The front of a benchtop spray controller needs a printed, wipe-clean skin through which a finger works five switches that click at 1.6 N after 0.25 mm; a key may need 4 N at most. It lies on a clear 0.5 mm layer over a panel 228.4 mm wide and 79 high, with x from the panel's middle and z from its bottom edge. Coupler nuts 18.5 mm across must reach the panel at x/z -96.5/24 and -96.5/52; a 36 mm ring nut on a 30 mm neck at -65.5/38 and a 45 mm bezel on a 40 mm gauge at -17/38 clamp onto the skin. A display of 64.5 x 16 mm shows at 59/50 and 3 mm lamps at 68.3/11.2 and 68.3/24.8. The switches stand at 43.2/18, 50/11.2, 50/24.8, 77.5/11.2 and 77.5/24.8; so that the skin can flex there, the clear layer is open over 28 x 29 mm around the first three (middle at 48/19) and 18 x 29 mm around the other two (middle at 81/19). Yearly need: 2,000.

The skin has to bend under a fingertip yet resist wiping, so it is hard-coated polyester film, 0.125 mm thick. Bending stiffness goes with the cube of thickness: 0.25 mm film would be eight times as stiff and would raise the film's estimated share of 0.4 N to 3.2 N, more than the 2.4 N left above the switch's own force.

The keys are flat and marked by print alone, so there is no rim to hold dirt and no forming tool. The film is cut on a steel-rule die.

The outline stands 0.5 mm inside the panel's edges, so its lowest 2.5 mm stands free in front of the panel's bottom bend. Openings of 19.5 mm let the coupler nuts pass to the panel. Those of 31.5 and 42 mm, for the regulator and gauge, are hidden under the ring nut and bezel. The window is 62 × 14.5 mm, slightly smaller than the display, so it masks the display's edges. The lamps show through 4 mm holes.

The part in CadQuery (millimetres):

```python
"""Overlay, drawn flat: x is from the panel's middle, y from its bottom edge (the brief's z), and z = 0 lies on the clear layer."""

import cadquery as cq

CASE_W = 232
CASE_H = 81
T = 1.5
CORNER_R = 2.5
HALF, WALL_H = CASE_W / 2 - T - 0.3, CASE_H - T - 0.5  # half the panel's width, and its height
FILM = 0.125  # hard-coated polyester; its five keys are flat, and marked by the print alone
INSET = 0.5  # of the overlay from the panel's outline, its regulator and gauge holes, and the coupler nuts
AXIS_Z, OUTLET_X, OUTLET_PITCH, REG_X, GAUGE_X = 38, -96.5, 28, -65.5, -17
OUTLET_Z = [AXIS_Z + OUTLET_PITCH / 2, AXIS_Z - OUTLET_PITCH / 2]  # trigger air at supply pressure, regulated atomising air
M12_HOLE = 12.2
REG_HOLE = 30.5
GAUGE_HOLE = 41
AIR_HOLES = [*[(OUTLET_X, z, M12_HOLE) for z in OUTLET_Z], (REG_X, AXIS_Z, REG_HOLE), (GAUGE_X, AXIS_Z, GAUGE_HOLE)]
NUT_ROUND = 18.5
OVERLAY_HOLES = [(x, z, (NUT_ROUND if x == OUTLET_X else d) + 2 * INSET) for x, z, d in AIR_HOLES]
WINDOW_X, WINDOW_Z, WINDOW_W, WINDOW_H = 59, 50, 62, 14.5
KEY_Z = 18
KEY_STEP = 6.8
LAMP_X = 68.3
KEY_ROWS = [KEY_Z + KEY_STEP, KEY_Z - KEY_STEP]
LAMPS = [(LAMP_X, z) for z in KEY_ROWS]
LAMP_HOLE = 4


def circles(holes):
    cutter = cq.Workplane("XY")
    for x, y, d in holes:
        cutter = cutter.moveTo(x, y).circle(d / 2)
    return cutter.extrude(FILM)


overlay = (
    cq.Workplane("XY")
    .moveTo(0, WALL_H / 2)
    .rect(2 * (HALF - INSET), WALL_H - 2 * INSET)
    .extrude(FILM)
    .edges("|Z")
    .edges(">Y")
    .fillet(CORNER_R)
    .cut(circles(OVERLAY_HOLES))
)

window = cq.Workplane("XY").moveTo(WINDOW_X, WINDOW_Z).rect(WINDOW_W, WINDOW_H).extrude(FILM)
lamps = cq.Workplane("XY").pushPoints(LAMPS).circle(LAMP_HOLE / 2).extrude(FILM)

result = overlay.cut(window).cut(lamps)
```
